Nitrogen or dry air at up to 700 kPa enters a tester through its roof and must be shared between two regulators, one to the left and one to the right. This part hangs under the roof sheet on the inlet fitting and divides the flow. From its top face, the inlet's M10 × 1 stem comes down the middle with its thread ending 6 mm deep, and its flat nose, 8 mm deep, must seal on a soft washer of 8 mm outside, 5 mm bore and 5 mm free thickness. That washer wants 10 to 30% squeeze. Two push-on hose fittings with M5 studs 4 mm long leave horizontally, in opposite directions, each sealing on a flat face. Flow is below 60 L/min. One is used per tester, 200 a year.

Three threaded ports and flat sealing faces suit a small block milled from 6061-T6 bar. Flat bar 16 mm thick gives two faces as supplied, and 20 × 24 mm is enough for the ports.

The top port is threaded M10 × 1 for 8 mm and continues at 9 mm bore to a flat floor 12 mm deep. With the nose at 8 mm, the washer has 4 mm of its 5 mm, a squeeze of 20%. The inlet is screwed in until the block meets the roof sheet, so the squeeze is the same whichever way the outlets point.

A 4.2 mm cross bore runs through at 17 mm depth. It is also the tapping drill for the M5 ports, which are 6 mm deep at either end. A 3.5 mm hole joins it to the top port. The wall beside the M10 thread is 3 mm, and 0.7 MPa × 10 / (2 × 3) is only about 1.2 MPa.

CAD program (build123d, mm):

```python
"""Tee block. Parts the gas between the regulators"""

from collections import namedtuple
from build123d import *

Thread = namedtuple("Thread", "male d pitch start end")
WIDE_BORE = 3.5
TEE_H = 24
TEE_W = 20
TEE_PORT_Z = 17
BLOCK_THREAD, BLOCK_T, BLOCK_FLOOR, BLOCK_BORE = Thread(False, 10, 1, 0, -8), 16, 12, 4.2
BARB_TAP = 6


def at_y(y):
    """Sketch plane with coordinates x, z; it faces -y."""
    return Plane.XZ.offset(-y)


def at_z(z):
    """Sketch plane with coordinates x, y; it faces +z."""
    return Plane.XY.offset(z)


def circles(plane, centres, d):
    with BuildSketch(plane) as sketch:
        with Locations(*centres):
            Circle(d / 2)
    return sketch.sketch


def windows(plane, centres, w, h, r=0):
    with BuildSketch(plane) as sketch:
        with Locations(*centres):
            RectangleRounded(w, h, r) if r else Rectangle(w, h)
    return sketch.sketch


CENTRE = [(0, 0)]
CUT = Mode.SUBTRACT


def port_block():
    """Flat bar with a threaded port at z = 0, whose flat floor takes a sealing washer, and an M5 port in either edge."""
    port = [(0, -TEE_PORT_Z)]
    with BuildPart() as block:
        extrude(windows(at_z(0), CENTRE, BLOCK_T, TEE_W), -TEE_H)
        extrude(circles(at_z(0), CENTRE, BLOCK_THREAD.d), BLOCK_THREAD.end, mode=CUT)
        extrude(circles(at_z(0), CENTRE, BLOCK_THREAD.d - BLOCK_THREAD.pitch), -BLOCK_FLOOR, mode=CUT)
        extrude(circles(at_y(0), port, BLOCK_BORE), TEE_W / 2, both=True, mode=CUT)
        for s in (-1, 1):
            extrude(circles(at_y(s * TEE_W / 2), port, 5), s * BARB_TAP, mode=CUT)
    return block.part


with BuildPart() as block:
    add(port_block())
    extrude(circles(at_z(0), CENTRE, WIDE_BORE), -TEE_PORT_Z, mode=CUT)

result = block.part
```
